Design the floor of the carrier's sealed body. Origin at its middle, x right, y rear, mm.

Below, 60 mm steel posts stand at x -410 and 35, y -560, -90 and 315. A web (x 65 to 80, y 380 to 640) and a skirt (x 317 to 320, y -137 to 423) are welded on there too. Above, the arm's 230 mm column stands at 216/438; two welded beams take most of its 5 kNm. They lie on the floor at y 223 to 323 and y 553 to 613, x -400 to 400.

The body, 894 x 1294 inside, drops over it. Its M6 screws enter from below at ±434.5/0, ±434.5/±480 and ±160/±634.5.

Units on M8 (centre; half foot spacing): power -258/438; 100/101. Tank -265/-20; 110/225. Controller 170/-130; 100/125. Valves 170/130; 60/75. Accumulator -260/-370; 80/72. Cooler, underneath, -185/430; 140/87.

M5, feet ±24 across and ±32 along the view: radars underneath at 128/-570 (245°), 220/-552 (315°), 155/-455 (20°), 255/465 (60°), 150/570 (120°), -365/20 (160°), -360/190 (220°). Tilt sensor 250/-330 (90°).

Grommets for 60 mm holes: -20/-420, -40/160, -75/-100, 20/125, -70/85.

Posts, column and beams are all welded to this part, so it is steel: one laser-cut sheet of S355, drilled and tapped in a jig, and painted with the chassis.

It measures 892 x 1292 mm, which leaves 1 mm all round inside the body. The thickness is 6 mm. The beams carry the column's moment, so the sheet mainly has to hold threads, and 6 mm gives an M8 screw nearly five turns. Every unit can then be screwed down from its own side, with no nut to hold on the far face. The plate weighs about 54 kg; 8 mm would add 18 kg.

There are 24 M8 threads for the six units and 32 M5 threads for the radars and the tilt sensor, all tapped right through. Ten 6.6 mm holes pass the body's screws, and five 60 mm holes take the grommets. The edges are broken 0.3 mm for the paint.

Two radars stand off their places in the brief, at 140/583 instead of 150/570 and at -360/175 instead of -360/190. In the brief's places, four of their threads would lie where the column and beams are welded on, and would fill with weld. The first radar would have one at 145/530, 116 mm from the axis of the column, whose wall ends at 115 mm, and two on the edges of the rear beam, at 187/554 and 155/610. The second would have one on the edge of the front beam, at -351/229. The shifts of 16 and 15 mm keep every thread at least 6 mm from the column and from the beams' edges. Both radars keep their directions of view, and the designer who places them is asked to hang them there.

The model, in build123d:

```python
"""Deck. z = 0 on its underside and z points up; x is to the right as seen from the front."""

from collections import defaultdict
from types import SimpleNamespace as Sizes
from build123d import *

Z = Vector(0, 0, 1)
PITCH = {3: 0.5, 4: 0.7, 5: 0.8, 6: 1, 8: 1.25, 10: 1.5, 12: 1.75, 16: 2, 20: 2.5}
CLEAR = {3: 3.4, 4: 4.5, 5: 5.5, 6: 6.6, 8: 9, 10: 11, 12: 13.5, 16: 17.5, 20: 22}
EDGE_BREAK = 0.3  # all open cut edges are broken by hand with a belt file before coating; drawn on the large sheets and plates
BODY = (900, 1300, 340)
BODY_T = 3
DECK_T = 6
RIM_BAR = (25, 8)
RIM_SCREWS = ((-480, 0, 480), (-160, 160))
RIM_X, RIM_Y = [size / 2 - BODY_T - RIM_BAR[0] / 2 for size in BODY[:2]]
BODY_SCREWS = [(x, y) for x in (-RIM_X, RIM_X) for y in RIM_SCREWS[0]] + [(x, y) for x in RIM_SCREWS[1] for y in (-RIM_Y, RIM_Y)]
GROMMETS, GROMMET_D = {"Front deck seal": (-20, -420), "Rear deck seal": (-40, 160), "Battery lead seal": (-75, -100), "Drive seal": (20, 125), "Return seal": (-70, 85)}, 60
POWER_UNIT = Sizes(at=(-258, 438), feet=(100, 101), size=(320, 190, 210))
TANK = Sizes(at=(-265, -20), feet=(110, 225), size=(300, 420, 270))
CONTROLLER = Sizes(at=(170, -130), feet=(100, 125), size=(280, 220, 180))
VALVE_BLOCK = Sizes(at=(170, 130), feet=(60, 75), size=(160, 120, 140))
ACCUMULATOR = Sizes(at=(-260, -370), feet=(80, 72), size=(280, 120, 130))
COOLER = Sizes(at=(-185, 430), feet=(140, 87), size=(420, 150, 210))
TILT_SENSOR = Sizes(at=(250, -330), feet=(24, 32), size=(60, 40, 30))
RADAR = Sizes(feet=(24, 32), size=(70, 40, 32))
RADARS = [((128, -570), 245), ((220, -552), 315), ((155, -455), 20), ((255, 465), 60), ((140, 583), 120), ((-365, 20), 160), ((-360, 175), 220)]  # the fifth and the last are set clear of the column's and beams' welds
HOLE_CHART = []  # every hole of the pieces built so far, for the shop's drilling programs


def on_z(points, z):
    return [(x, y, z) for x, y in points]


def outline(points):
    """A face from corners (u, v) or (u, v, radius)."""
    if sum(a[0] * b[1] - a[1] * b[0] for a, b in zip(points, [*points[1:], points[0]])) < 0:
        points = points[::-1]
    with BuildSketch(mode=Mode.PRIVATE) as sketch:
        Polygon(*[p[:2] for p in points], align=None)
        for p in points:
            if len(p) > 2:
                fillet(sketch.vertices().sort_by_distance((*p[:2], 0))[0], p[2])
    return sketch.sketch.face()


def rounded(u0, u1, v0, v1, r=0):
    return outline([(u, v, r) if r else (u, v) for u, v in ((u0, v0), (u1, v0), (u1, v1), (u0, v1))])


def turn(points, mode=Mode.ADD):
    """Revolves corners (diameter, z) or (diameter, z, chamfer) about z."""
    corners = []
    for before, p, after in zip([points[-1], *points], points, [*points[1:], points[0]]):
        here = Vector(p[0] / 2, p[1])
        corners += [here + (Vector(q[0] / 2, q[1]) - here).normalized() * p[2] for q in (before, after)] if len(p) > 2 else [here]
    revolve(Plane.XZ * outline([(c.X, c.Y) for c in corners]), Axis.Z, mode=mode)


def break_edges(thickness):
    """Chamfers the cut edges on both faces of a flat or bent sheet."""
    normals = defaultdict(list)
    for face in faces():
        for edge in face.edges():
            normals[edge].append(face.normal_at(edge @ 0.5))
    square = [edge for edge, meeting in normals.items() if abs(meeting[0].dot(meeting[-1])) < 0.1]
    chamfer([edge for edge in square if abs(edge.length - thickness) > 0.01], EDGE_BREAK)


def sink_holes(points, along, steps, tip=0, **kind):
    """Holes that enter at the points; steps are (diameter, depth) from the mouth inward."""
    with BuildPart(mode=Mode.PRIVATE) as tool:
        turn([(0, 0), *steps, (0, steps[-1][1] + tip)])
    with Locations(*[Plane(p, z_dir=along) for p in points]):
        add(tool.part, mode=Mode.SUBTRACT)
    HOLE_CHART.extend(dict(at=tuple(Vector(p)), along=tuple(along), **kind) for p in points)


def drill(points, along, d, depth, finish=None):
    sink_holes(points, along, [(d, 0), (d, depth)], d=d, depth=depth, finish=finish)


def tap(points, along, thread, depth, through=False):
    d, pitch = thread if isinstance(thread, tuple) else (thread, PITCH[thread])
    core, deep = round(d - pitch + 0.001, 1), depth if through else depth + 3 * pitch
    steps = [(d, 0), (d, depth)] + ([] if through else [(core, depth), (core, deep)])
    sink_holes(points, along, steps, d=core, depth=deep, finish="tap", tap=d, pitch=pitch, tap_depth=depth, through=through)


def feet_of(unit, at=(0, 0)):
    return [(at[0] + u * unit.feet[0], at[1] + v * unit.feet[1]) for u in (-1, 1) for v in (-1, 1)]


half = [size / 2 - BODY_T - 1 for size in BODY[:2]]
with BuildPart() as deck:
    extrude(rounded(-half[0], half[0], -half[1], half[1], 3), amount=DECK_T)
    break_edges(DECK_T)
    drill(on_z(BODY_SCREWS, DECK_T), -Z, CLEAR[6], DECK_T)
    drill(on_z(GROMMETS.values(), DECK_T), -Z, GROMMET_D, DECK_T)
    for unit in (POWER_UNIT, TANK, CONTROLLER, VALVE_BLOCK, ACCUMULATOR, COOLER):
        tap(on_z(feet_of(unit, unit.at), DECK_T), -Z, 8, DECK_T, through=True)
    radar_feet = [(Pos(at) * Rot(0, 0, look + 90) * Pos(p)).position for at, look in RADARS for p in feet_of(RADAR)]
    tap(radar_feet + on_z(feet_of(TILT_SENSOR, TILT_SENSOR.at), 0), Z, 5, DECK_T, through=True)

result = deck.part
```
